Design the sliding latch behind a battery's door. Fingers reach up behind the door's face, push it up and pull the pack out. 500 a year, indoors.

y runs outward from the steel bracket on the pack, z up from the ground, x from the pack's middle; mm. The latch slides between the bracket (y 0, lower edge z 56) and the door's ribs, whose ends are at y 2.9. Four plastic bosses, 6 across and up to 6.6 at the root, cross that gap at x ±40, z 72 and 108. The door's wall is at y 24.

A fixed catch, 20 wide, has its holding face at y 3.9 and its top at z 53.6. The latch must clear it after 5.5 of travel. A 6 mm spring at y 11.4, 15 long when fitted, presses down from a tab at z 135 and needs an M3 peg. Someone may pull with 200 N while it is shut.

The gap of 2.9 mm calls for a thin slider, so I use 2 mm S235, laser cut and bent once, with zinc against the fingers' moisture. It has 0.4 mm of play to the bracket.

The web is 96 mm wide and runs on all four bosses in upright slots. Each slot is 11.6 mm long for a 6 mm boss, which gives the 5.5 mm of travel and ends it both ways; at 6.6 mm wide it also guides the web.

At the top an 18 mm flange turns outward at z 118. Fingers press on its underside, and the spring stands on its upper side at z 120, round a peg in a tapped M3 hole. The fingers also bear on the flange's outer edge. Left square, as the laser cuts it, it can cut them, so it is rounded to 0.5 mm, corners included, before the zinc goes on.

At the bottom a tongue 30 mm wide reaches down to z 49.6. It overlaps the catch by 4 mm and clears it by 1.5 mm when raised. The bracket backs the web down to z 56, so a 200 N pull bends only 4.4 mm of tongue: 0.88 N·m, or 44 MPa.

The model, in FreeCAD:

```python
"""Battery latch. A slider behind the door. Its tongue stands behind the catch until the fingers press its flange up.
Here y runs inward, against the brief's, and the bracket's face is at y -277.6; x and z are the brief's."""

import math

import FreeCAD as App
import Part
from FreeCAD import Vector

THIN = 2
LATCH_Y = -280
LATCH_W = 96
LATCH_Z = (56, 118)
LATCH_TRAVEL = 5.5
LATCH_TONGUE, LATCH_REACH = (30, 49.6), 18
LATCH_SPRING_Y = -289
LATCH_EDGE_R = 0.5  # round the flange's outer edge, where fingers bear; made before the zinc
DOOR_BOSS_D, DOOR_BOSSES = 6, [(x, z) for x in (-40, 40) for z in (72, 108)]


def bent_section(x, foot, flange, end):
    """Sheet bent from web to flange, with an inside radius of one thickness."""
    cy, cz = LATCH_Y - THIN, flange - THIN  # centre of the bend

    def bend(radius, degrees):
        a = math.radians(degrees)
        return Vector(x, cy + radius * math.cos(a), cz + radius * math.sin(a))

    inner = [bend(THIN, a) for a in (90, 45, 0)]
    outer = [bend(2 * THIN, a) for a in (0, 45, 90)]
    inner_foot, outer_foot = Vector(x, LATCH_Y, foot), Vector(x, LATCH_Y + THIN, foot)
    inner_end, outer_end = Vector(x, end, flange), Vector(x, end, flange + THIN)
    edges = [
        Part.LineSegment(inner_foot, outer_foot).toShape(),
        Part.LineSegment(outer_foot, outer[0]).toShape(),
        Part.Arc(*outer).toShape(),
        Part.LineSegment(outer[2], outer_end).toShape(),
        Part.LineSegment(outer_end, inner_end).toShape(),
        Part.LineSegment(inner_end, inner[0]).toShape(),
        Part.Arc(*inner).toShape(),
        Part.LineSegment(inner[2], inner_foot).toShape(),
    ]
    return Part.Face(Part.Wire(edges))


def upright_slot(x, y, z, length, width, depth):
    """Slot cutter centred on x and z, running from y along +y."""
    r = width / 2
    low, high = z - length / 2 + r, z + length / 2 - r
    edges = [
        Part.LineSegment(Vector(x + r, y, low), Vector(x + r, y, high)).toShape(),
        Part.Arc(Vector(x + r, y, high), Vector(x, y, high + r), Vector(x - r, y, high)).toShape(),
        Part.LineSegment(Vector(x - r, y, high), Vector(x - r, y, low)).toShape(),
        Part.Arc(Vector(x - r, y, low), Vector(x, y, low - r), Vector(x + r, y, low)).toShape(),
    ]
    return Part.Face(Part.Wire(edges)).extrude(Vector(0, depth, 0))


(foot, flange), (tongue, tip) = LATCH_Z, LATCH_TONGUE
end = LATCH_Y - LATCH_REACH

latch = bent_section(-LATCH_W / 2, foot, flange, end).extrude(Vector(LATCH_W, 0, 0))
latch = latch.fuse(Part.makeBox(tongue, THIN, foot - tip, Vector(-tongue / 2, LATCH_Y, tip))).removeSplitter()

cutters = [
    upright_slot(x, LATCH_Y - THIN / 2, z - LATCH_TRAVEL / 2,
                 DOOR_BOSS_D + 0.1 + LATCH_TRAVEL, DOOR_BOSS_D + 0.6, 2 * THIN)
    for x, z in DOOR_BOSSES
]
cutters.append(Part.makeCylinder(3 / 2, 2 * THIN, Vector(0, LATCH_SPRING_Y, flange - THIN / 2)))
latch = latch.cut(cutters).removeSplitter()

latch = latch.makeFillet(LATCH_EDGE_R, [e for e in latch.Edges if e.BoundBox.YMax < end + 0.01])

result = latch
Part.show(result)
```
